- Carries one front rotor of a spraying drone, from a folding hinge to the motor pod.
- Datum: hinge pin, x outward along the tube.
- The hinge socket takes a 40 mm round from x = 8 to 44; a 4 mm rivet comes in from above at x = 26.
- The motor's axis is at x = 480. Two clamps for 40 mm round, each 8 mm wide, sit at x = 450 and 510. A 4 mm screw from below at x = 510 keeps the pod upright.
- Power and signal wires run inside and leave downward on the motor's axis, through a grommet for an 18 mm hole.
- Load: 160 N upward at the motor. The tip should move less than 4 mm.
- Wet, outdoors. Yearly need: 120.

Clamps and socket fix the outside at 40 mm, so the wall is my choice. Bending is worst where the tube leaves the hinge socket: 160 N x 436 mm = 70 N m. A 1 mm wall has a section modulus of 1,165 mm³, which gives 60 MPa, a quarter of what 6061-T6 stands. The motor end rises 2.8 mm. The tube weighs about 170 g.

It is sawn 510 mm long from drawn tube and ends at x = 518, 4 mm past the outer clamp. Three holes are drilled in a jig, each through one wall only, so nothing crosses the wires: 4.1 mm on top for the rivet, 18 mm underneath for the grommet, and 4.2 mm underneath for the screw that sets the pod upright. The large hole lies between the clamps, where the arm's bending has nearly run out.

The model, in CadQuery:

```python
"""Front arm tube."""

import cadquery as cq

FRONT_ARM = 480
ARM_D, ARM_WALL = 40, 1
ARM_OVERHANG, ARM_WIRE_HOLE, CLOCK_HOLE = 38, 18, 4.2  # past the motor's axis; for the wires; for a screw that clocks the tube
RIVET_HOLE = 4.1
FOLD_LENGTH = 36
KNUCKLE = 8
POD_CLAMPS = (-30, 30)

TONGUE_KEY = KNUCKLE + FOLD_LENGTH / 2
TONGUE_SEAT = KNUCKLE

tube = (
    cq.Workplane("YZ", origin=(TONGUE_SEAT, 0, 0))
    .circle(ARM_D / 2)
    .circle(ARM_D / 2 - ARM_WALL)
    .extrude(FRONT_ARM + ARM_OVERHANG - TONGUE_SEAT)
)

# each hole goes through one wall only
rivet_hole = cq.Workplane("XY").center(TONGUE_KEY, 0).circle(RIVET_HOLE / 2).extrude(ARM_D)
wire_hole = cq.Workplane("XY").center(FRONT_ARM, 0).circle(ARM_WIRE_HOLE / 2).extrude(-ARM_D)
clock_hole = cq.Workplane("XY").center(FRONT_ARM + POD_CLAMPS[1], 0).circle(CLOCK_HOLE / 2).extrude(-ARM_D)

result = tube.cut(rivet_hole).cut(wire_hole).cut(clock_hole)
```
